The lift-off cover of an outdoor steel box hangs on two pins, one in each side. When the cover is pushed on, each pin rides up a ramp in the box's wall and drops into a seat behind a lip 0.9 mm high.

- The seat is shaped for a round pin of 4.8 mm.
- The cover's sides are 1.5 mm steel and can be pierced to suit.
- The box's wall, also 1.5 mm, stands 0.5 mm inside the cover's side. The cover can shift sideways by that gap.
- The cover weighs 1.7 kg, and one pin may have to carry all of it, about 17 N.
- The pin must stay fixed to the cover for good and must not be pushed through the sheet from either side.
- It sits in the rain for decades.
- We need 40,000 a year.

Load hardly matters here: 17 N on a 4.8 mm pin is small. What counts is that the pin stays square in thin sheet and always reaches its seat.

So it is a shouldered rivet. The pin, 4.8 mm across, steps down to a 3.2 mm tail that passes through the cover's side. The step bears on the inside of the sheet, and the tail is upset outside into a low dome 6.4 mm across and 1.5 mm high. The sheet is held between the two, so the pin can go neither way.

The far face of the box's wall lies 0.5 + 1.5 = 2 mm from the cover. A pin 4.5 mm long passes it by 2.5 mm, and still by 2 mm when the cover has shifted.

At 40,000 a year the blank is cold headed, which wastes no metal on the step. The steel is 1.4567, a soft stainless one for cold heading, which lets the tail be upset without cracking and needs no paint. C10C is cheaper and as easy to upset, but it would have to be painted, and on the pin the paint would not last: it rubs on the ramp, the lip and the seat each time the cover is hung, and bare C10C then rusts in the rain. A rivet weighs about 1 g, so a year's need is only some 40 kg of the dearer steel.

The part in CadQuery (millimetres):

```python
"""Cover rivet, cold headed from stainless steel 1.4567, unpainted."""

import math

import cadquery as cq

SHEET = 1.5
STUD_D = 4.8
STUD_L = 4.5
STUD_TAIL = 3.2

HEAD_R = 3.2
HEAD_H = 1.5
CROWN_R = 2  # radius of the head's flat before rounding
ROUND = 2

# the rounding's tangent points lie this far from the corner of the head
slope = math.atan2(HEAD_H, HEAD_R - CROWN_R)
setback = ROUND * math.tan(slope / 2)

result = (
    cq.Workplane("XZ")
    .moveTo(0, -SHEET - HEAD_H)
    .lineTo(CROWN_R - setback, -SHEET - HEAD_H)
    .tangentArcPoint(
        (CROWN_R + setback * math.cos(slope), -SHEET - HEAD_H + setback * math.sin(slope)),
        relative=False,
    )
    .lineTo(HEAD_R, -SHEET)
    .lineTo(STUD_TAIL / 2, -SHEET)
    .lineTo(STUD_TAIL / 2, 0)
    .lineTo(STUD_D / 2, 0)
    .lineTo(STUD_D / 2, STUD_L - 0.5)
    .lineTo(STUD_D / 2 - 0.5, STUD_L)
    .lineTo(0, STUD_L)
    .close()
    .revolve(360, (0, 0, 0), (0, 1, 0))
)
```
